This block slides on the column of a viscometer stand and grips the arm that carries the head. Positions are from the column's axis and the block's underside, seen from the front.
- Column: 13.95 mm. Its rack is 6 mm wide, with tooth tips 8.5 mm behind the axis, and must stop the block turning.
- Rack screw heads, 5.5 mm across and 281.5 mm apart, end a travel of 250 mm. At the top the column reaches only 33 mm into the block.
- Pinion: crosswise, 13.3 mm behind, 17 mm up; 12 mm over the teeth, 5.92 mm journals. An M14 × 1 gland on the left, locked by an M3 screw, presses it against 12.5 mm disc springs on the right.
- Arm: 11.97 mm, front to back, 14 mm right, 34 mm up. An M6 hand screw pulling 920 N must hold 5 N m of roll.
- Head: 16 N, up to 115 mm in front.
- Knobs start 19 mm left and 36 mm right.
- 1,500 a year.

Guide, pinion housing and arm clamp must stay true to each other, so they share one block. It is milled from 6061-T6, 39 × 33 × 48 mm. With 33 mm of column inside, the head's weight and the rack's support, 123 mm apart, press the ends of the bore with only 16 × 123 / 33 = 60 N.

A screw pulling straight across the arm would be too weak. I run the slit from the underside past the eye to 3 mm below the top, and the jaw bends on what is left. The screw sits 41 mm from that hinge and the arm 12.5 mm, so 920 N becomes about 3,000 N. The eye then holds 2 × 0.15 × 3,000 × 6 = 5.4 N m.

The 6.1 mm keyway runs on the rack's sides. The pinion's 13 mm chamber breaks into it, so the teeth meet. It is bored from the left in line with the gland thread and the 6 mm journal.

An 8 mm pocket from the top swallows the upper screw head down to 26 mm. Without it the travel would be 22 mm shorter.

The model, in CadQuery:

```python
"""Carriage."""

import cadquery as cq

UP = (0, 0, 1)
LEFT = (-1, 0, 0)
RIGHT = (1, 0, 0)
AFT = (0, 1, 0)
PITCH = {2: 0.4, 2.5: 0.45, 3: 0.5, 4: 0.7, 5: 0.8, 6: 1, 10: 1.5, 14: 1}
CLEAR = {2: 2.4, 2.5: 2.9, 3: 3.4, 4: 4.5, 6: 6.6}
COLUMN_AT = (-14, 75)
COLUMN_D = 14
MODULE = 0.6
TEETH = 18
RACK_H = 5
SLOT_FLOOR = 3.5
RACK_PITCH_Y = SLOT_FLOOR + RACK_H - MODULE
PINION_R = MODULE * TEETH / 2
CARRIAGE_H, CARRIAGE_X, CARRIAGE_Y, CARRIAGE_EDGE = 48, (-11, 28), (-11, 22), 1.5
CARRIAGE_Z = 239
PINION_Y, PINION_Z, PINION_W, PINION_ROOM, JOURNAL_D = RACK_PITCH_Y + PINION_R, 17, 8, 13, 6
KEYWAY_W, KEYWAY_Y, STOP_Y, STOP_D, STOP_Z = 6.1, 8.8, 9, 8, 26
WASHER_T, SPRINGS, SPRING_H = 1.6, 3, 0.5  # disc springs in series, each pressed 0.3 to 146 N
GLAND_THREAD = 14
GLAND_TAP = 7
LOCK_X = -7.6
SLIT_W = 1.5
CLAMP_Y = 15
CLAMP_Z = 5.5
CLAMP_TAP = 25
HINGE_T = 3  # the slit runs on past the arm's eye, and the jaw bends on what is left
ARM_X = -COLUMN_AT[0]
WASHER_X = PINION_W / 2 + WASHER_T
SPRING_X = WASHER_X + WASHER_T + SPRINGS * SPRING_H
HEAD_Z = 259
PLATE_T = 6
PLATE_Z = 3
ARM_D = 12
ARM_FLAT = 1
PLATE_TOP = PLATE_Z + PLATE_T
ARM_Z = PLATE_TOP + ARM_D / 2 - ARM_FLAT
ARM_EYE_Z = HEAD_Z + ARM_Z - CARRIAGE_Z


def bore(at, way, d, depth, point=False):
    at, way = cq.Vector(at), cq.Vector(way)
    tool = cq.Workplane(obj=cq.Solid.makeCylinder(d / 2, depth, at, way))
    if point:
        tool = tool.union(cq.Workplane(obj=cq.Solid.makeCone(d / 2, 0, 0.3 * d, at + way * depth, way)))
    return tool


def tapped(at, way, d, depth):
    """A blind thread, drilled three pitches deeper."""
    return bore(at, way, d, depth).union(bore(at, way, d - PITCH[d], depth + 3 * PITCH[d], point=True))


(left, right), (front, back) = CARRIAGE_X, CARRIAGE_Y
pinion = (left, PINION_Y, PINION_Z)
carriage = (
    cq.Workplane("XY", origin=(left, front, 0))
    .box(right - left, back - front, CARRIAGE_H, centered=False)
    .edges("|Z")
    .chamfer(CARRIAGE_EDGE)
    .cut(cq.Workplane("XY").circle(COLUMN_D / 2).extrude(CARRIAGE_H))
    .cut(cq.Workplane("XY").center(0, KEYWAY_Y / 2).rect(KEYWAY_W, KEYWAY_Y).extrude(CARRIAGE_H))
    .cut(bore((0, STOP_Y, STOP_Z), UP, STOP_D, CARRIAGE_H))
    .cut(bore(pinion, RIGHT, GLAND_THREAD, GLAND_TAP))
    .cut(bore(pinion, RIGHT, PINION_ROOM, SPRING_X - left))
    .cut(bore((LOCK_X, PINION_Y, 0), UP, 3, PINION_Z))
    .cut(bore(pinion, RIGHT, JOURNAL_D, ARM_X - left, point=True))
    .cut(bore((ARM_X, front, ARM_EYE_Z), AFT, ARM_D, back - front))
    .cut(cq.Workplane("XY").center(ARM_X, 0).rect(SLIT_W, 2 * back).extrude(CARRIAGE_H - HINGE_T))
    .cut(tapped((right, CLAMP_Y, CLAMP_Z), LEFT, 6, CLAMP_TAP))
    .cut(bore((right, CLAMP_Y, CLAMP_Z), LEFT, CLEAR[6], right - ARM_X))
)

result = carriage
```
